- Carries a wire-guiding pulley up and down beside a spool, so that the wire is laid in even layers.
- Datum: middle of the guide carriage's top face; x toward the drive screw, y along the travel, z away from the stand.
- Carriage: 44 mm wide, with four M5 threads, 32 mm apart in x and 36 mm in y.
- Ball nut: axis parallel to y at x = 85, z = 2. Body 28 mm; flange 48 mm with six 5.5 mm holes on a 38 mm circle.
- Pulley: its M10 pin stands on the carriage's middle and seats at z = 12. The pulley is 106 mm across and turns above z = 20.
- The stand's face lies at z = -30.
- Home switch: inductive, on the stand 100 mm above the middle of the travel, from x = 31 to 49, its face at z = -4. The slide's underside trips it from 4 mm away at the top of the travel.
- Load: wire at 40 N through a quarter turn, 57 N. If the slide runs against an end stop, the screw pushes with 2.2 kN.
- Travel ±80 mm at 100 mm/s, in coolant mist.
- Two mirrored units a machine, 80 slides a year.

Pulley, carriage and nut must keep their places to each other, so one milled piece of 6061-T6 holds all three. It is anodised against the coolant mist.

- **Plate:** 12 mm thick and 50 mm wide over the carriage, which puts the pulley's seat at z = 12. The M10 thread for its pin goes right through. The plate stays 50 mm wide out to x = 49 for the home switch: at the top of the travel its edge stands at 80 + 25 = 105 mm, past the switch's middle at 100 mm. The nut block passes 8 mm beside the switch.
- **Nut block:** 56 x 42 mm and 30 mm long, bored 28.5 mm for the nut's body, with six M5 threads for its flange. It stays 11 mm off the stand, and begins at x = 57, just outside the pulley's 53 mm radius.
- **Neck:** the plate narrows to 30 mm before the block. Against an end stop, 2.2 kN acts there at a lever of 36 mm: 2,200 x 36 / (12 x 30² / 6) = 44 MPa, far below the alloy's yield of about 270 MPa.
- **Symmetry:** both halves along the travel are alike, so the same slide fits the left and the right unit.

The part in FreeCAD (millimetres):

```python
"""Traverse slide."""

import math
import FreeCAD as App
import Part
from FreeCAD import Vector

SIDES = (-1, 1)  # both ways along an axis
PULLEY_SEAT = 42
TRAVERSE_SCREW_OFF = 85
TRAVERSE_SCREW_OUT = 32
NUT_LUG = 15
RAIL_20 = dict(top=30, bx=36, by=32)
SCREW_16 = dict(nut=28, pcd=38, angles=(45, 90, 135))
CLEAR = {5: 5.5}
WAYS = {"y": Vector(0, 1, 0), "z": Vector(0, 0, 1)}


def circle_of(d, count, start=0):
    return [(d / 2 * math.cos(a), d / 2 * math.sin(a)) for a in (math.radians(start + 360 * i / count) for i in range(count))]


def corners_of(u, v):
    return [(a * u / 2, b * v / 2) for a in SIDES for b in SIDES]


def about(centres, places):
    return [(a + u, b + v) for a, b in centres for u, v in places]


def block(x0, x1, y0, y1, z0, z1):
    corner = Vector(min(x0, x1), min(y0, y1), min(z0, z1))
    return Part.makeBox(abs(x1 - x0), abs(y1 - y0), abs(z1 - z0), corner)


def drill(shape, d, start, end, at=((0, 0),), axis="z"):
    for u, v in at:
        base = Vector(u, start, v) if axis == "y" else Vector(u, v, start)
        shape = shape.cut(Part.makeCylinder(d / 2, end - start, base, WAYS[axis]))
    return shape


def round_corners(shape, corners, radius):
    """Rounds the edges along y that stand at the given (x, z) corners."""
    places = [Vector(u, 0, v) for u, v in corners]
    edges = [e for e in shape.Edges if any(e.CenterOfMass.distanceToPoint(p) < 1e-4 for p in places)]
    return shape.makeFillet(radius, edges)


def nut_holes(b):
    return [place for angle in b["angles"] for place in circle_of(b["pcd"], 2, angle)]


def upright(places):
    return [(v, u) for u, v in places]


x, z = TRAVERSE_SCREW_OFF, TRAVERSE_SCREW_OUT - RAIL_20["top"]
thick = PULLEY_SEAT - RAIL_20["top"]

outline = [(-25, 0), (x - 28, 0), (x - 28, z - 21), (x + 28, z - 21), (x + 28, z + 21), (x - 28, z + 21), (x - 28, thick), (-25, thick)]
points = [Vector(u, -25, v) for u, v in outline]
slide = Part.Face(Part.makePolygon(points + points[:1])).extrude(Vector(0, 50, 0))
slide = round_corners(slide, [(x - 28, 0), (x - 28, thick)], 7)
slide = round_corners(slide, about([(x, z)], corners_of(56, 42)), 3)

for s in SIDES:
    slide = slide.cut(block(x - 36, x + 28, s * NUT_LUG, s * 25, z - 21, z + 21))
slide = drill(slide, SCREW_16["nut"] + 0.5, -NUT_LUG, NUT_LUG, [(x, z)], "y")
slide = drill(slide, 5, -NUT_LUG, NUT_LUG, about([(x, z)], upright(nut_holes(SCREW_16))), "y")
slide = drill(slide, CLEAR[5], 0, thick, corners_of(RAIL_20["by"], RAIL_20["bx"]))
slide = drill(slide, 10, 0, thick)

result = slide
Part.show(result)
```
